The battery and load of a small quadcopter are strapped to this plate, which closes the body above the electronics. It rests on eight M3 pillars; from the aircraft's centre, nose toward −y, they stand at (±10.2, −48), (±10.2, −28), (±10.2, 48) and (±11.2, 102) mm. At full thrust pack and load press with 59 N, possibly all on the bay between y = −28 and 48. Two upright camera plates, 2.5 mm thick with inner faces 19 mm apart, pass through from y = −72.5 to −58.5 and must be held sideways, and the camera swings up between them. Two posts, 19 mm long and screwed between the camera plates, keep them from closing in. A flat pair of battery leads, 9.6 × 5.2 mm, rises through at about y = 96. Propeller discs come within 31 mm of the centreline. Build 2,000 a year, as light as the load allows.

The longest bay decides the thickness. With 59 N spread over 76 mm and the ends free to turn, the moment is 560 N mm. A plate 25 mm wide and 2 mm thick then sees 34 MPa, about a third of what phenolic laminate bears, so the lightest cheap sheet will do. I mill it to a long strip, 25 to 36 mm wide, which leaves at least 13 mm to the propeller discs.

The front is a fork. Its 19 mm gap gives the camera room to swing, and a notch in each prong takes a camera plate with 0.1 mm of play. The notch is open toward the gap: it stops the camera plate outward, and the posts stop it inward. The notch corners are relieved with a 0.9 mm radius, because a round cutter would otherwise leave a fillet that keeps a square tab from seating.

At the tail an 11 mm notch, open to the rear, lets the leads be laid in from behind instead of threaded with their plug. The eight pillar holes are 3.2 mm.

The model, in FreeCAD:

```python
"""Top plate."""

import FreeCAD as App
import Part
from FreeCAD import Vector

SIDES = (1, -1)
SIDE_T = 2.5
TOP_T = 2
M3_HOLE = 3.2
CORNER_R = 1.5
RELIEF_R, RELIEF_IN = 0.9, 0.55  # corner reliefs that let a square tab seat
TAB_PLAY = 0.1
STANDOFF_X, TAIL_X, TAIL_Y = 10.2, 11.2, 102
NOSE_STANDOFFS = [(s * STANDOFF_X, -48) for s in SIDES]
DECK_STANDOFFS = [(s * x, y) for x, y in ((STANDOFF_X, -28), (STANDOFF_X, 48), (TAIL_X, TAIL_Y)) for s in SIDES]
TOP_OUTLINE = [(14.5, -76), (18, -72), (18, -60), (15, -54), (15, -23), (12.5, -19), (12.5, 21), (15, 25), (15, 104), (12.5, 107)]
LEAD_NOTCH_W, LEAD_NOTCH_Y = 11, 91
CAGE_W = 19  # the 19 mm "micro" camera bay
HIGH_TAB = (-72.5, -58.5)


def mirrored(half):
    return half + [(-x, y) for x, y in reversed(half)]


def upright_edges(shape):
    return [e for e in shape.Edges if e.BoundBox.ZLength > TOP_T / 2]


def rounded_outline(half):
    points = [Vector(x, y, 0) for x, y in mirrored(half)]
    outline = Part.Face(Part.makePolygon(points + points[:1])).extrude(Vector(0, 0, TOP_T))
    return outline.makeFillet(CORNER_R, upright_edges(outline))


def cage_window(tab):
    """The opening between the prongs of a plate, with a notch for each side plate."""
    front, back = tab[0] - TAB_PLAY, tab[1] + TAB_PLAY
    out = CAGE_W / 2 + SIDE_T + TAB_PLAY
    notches = Part.makeBox(2 * out, back - front, TOP_T, Vector(-out, front, 0))
    bay = Part.makeBox(CAGE_W, 30, TOP_T, Vector(-CAGE_W / 2, back - 30, 0))
    reliefs = [
        Part.makeCylinder(RELIEF_R, TOP_T, Vector(s * (out - RELIEF_IN), y, 0))
        for s in SIDES
        for y in (front + RELIEF_IN, back - RELIEF_IN)
    ]
    return notches.multiFuse([bay] + reliefs).removeSplitter()


plate = rounded_outline(TOP_OUTLINE)
plate = plate.cut(cage_window(HIGH_TAB))

lead_notch = Part.makeBox(LEAD_NOTCH_W, 30, TOP_T, Vector(-LEAD_NOTCH_W / 2, LEAD_NOTCH_Y, 0))
lead_notch = lead_notch.makeFillet(4, upright_edges(lead_notch))
plate = plate.cut(lead_notch)

for x, y in NOSE_STANDOFFS + DECK_STANDOFFS:
    plate = plate.cut(Part.makeCylinder(M3_HOLE / 2, TOP_T, Vector(x, y, 0)))

result = plate.removeSplitter()
Part.show(result)
```
